A crank pushes a slide up and down through this link, and the link's sideways lean also has to open a gripper on the slide.

- Pins: two, 5 mm in diameter with 6 mm long shoulders, 66 mm apart. The upper one is on the slide and is the datum; seen with the link upright, x points left and y up.
- The link leans up to 19.5 degrees to each side, 50 times a minute.
- Gripper: it begins 12.5 mm above the datum. Its upright 4 mm pin stands at x 20.4 when shut, from y 12.5 to 32.5, and must be pushed to the right.
- A ball bearing, 10 by 4 mm with a 3 mm bore, does the pushing. Its axis has to lie at x 27.4, y 21.5.
- Push: up to 46 N.
- Runs dry, indoors. 2,000 needed yearly.

All the work lies in one plane, so the link is a flat profile, laser-cut from 3 mm S235 steel and zinc-plated.

The two eyes are 66 mm apart in a bar 13 mm wide. They are reamed to 7 mm for flanged plastic bushes, which run dry on the 5 mm pins. Reaming after cutting gives the bushes a proper seat.

The bearing has to push the gripper's pin from its left, so the link must get round that pin. An arm leaves the upper eye sideways, with its top edge at y 3.5, and passes under the gripper. From its end a horn 8.5 mm wide rises to the bearing. A 4.2 mm hole there takes a pressed M3 standoff, on which the bearing is screwed.

The horn is the loaded part: 46 N, 18 mm above the arm, over 36.6 mm³ gives 23 MPa. It stays stiff enough to open the gripper at the same place each time.

CAD program (FreeCAD, mm):

```python
"""Link. From the slide's pin, at the origin, down to the crank's. Its horn reaches round the gripper's upright pin; as the link leans on the way up, the bearing on the horn presses the gripper open."""

import FreeCAD as App
import Part
from FreeCAD import Vector


PLATE = 3.04
BOARD_POST_D = 4.2
LINK_L = 66
LINK_BUSH = (5, 7, 5, 11, 1)
ROLLER = (3, 10, 4, 5.2)
ROLLER_AT = (27.4, 21.5)
HORN_W = 8.5
UP = Vector(0, 0, 1)


def outline(points, height):
    """A plate from a polygon; a third number gives a corner its own radius."""
    corners = [Vector(p[0], p[1], 0) for p in points]
    plate = Part.Face(Part.makePolygon(corners + corners[:1])).extrude(UP * height)
    for point in points:
        if len(point) > 2:
            middle = Vector(point[0], point[1], height / 2)
            edges = [e for e in plate.Edges if e.CenterOfMass.distanceToPoint(middle) < 0.001]
            plate = plate.makeFillet(point[2], edges)
    return plate


def slot(length, width, height):
    """A plate with round ends, from the origin down along -y."""
    w = width / 2
    wire = Part.Wire([
        Part.LineSegment(Vector(w, -length, 0), Vector(w, 0, 0)).toShape(),
        Part.Arc(Vector(w, 0, 0), Vector(0, w, 0), Vector(-w, 0, 0)).toShape(),
        Part.LineSegment(Vector(-w, 0, 0), Vector(-w, -length, 0)).toShape(),
        Part.Arc(Vector(-w, -length, 0), Vector(0, -length - w, 0), Vector(w, -length, 0)).toShape(),
    ])
    return Part.Face(wire).extrude(UP * height)


def hole(at, d, depth):
    return Part.makeCylinder(d / 2, depth + 1, Vector(at[0], at[1], -0.5))


LINK_EYES = [(0, 0), (0, -LINK_L)]
LINK_HOLES = [*(hole(at, LINK_BUSH[1], PLATE) for at in LINK_EYES), hole(ROLLER_AT, BOARD_POST_D, PLATE)]

(x, y), r = ROLLER_AT, ROLLER[1] / 2
inner = x - 2
horn = outline([(0, 3.5), (inner, 3.5, 2), (inner, y + r - 0.7), (inner + HORN_W, y + r - 0.7, 4), (inner + HORN_W, -4, 6), (0, -18)], PLATE)
boss = Part.makeCylinder(r, PLATE, Vector(x, y, 0))
link = slot(LINK_L, 13, PLATE).multiFuse([horn, boss]).removeSplitter()
link = link.cut(LINK_HOLES)

result = link
Part.show(result)
```
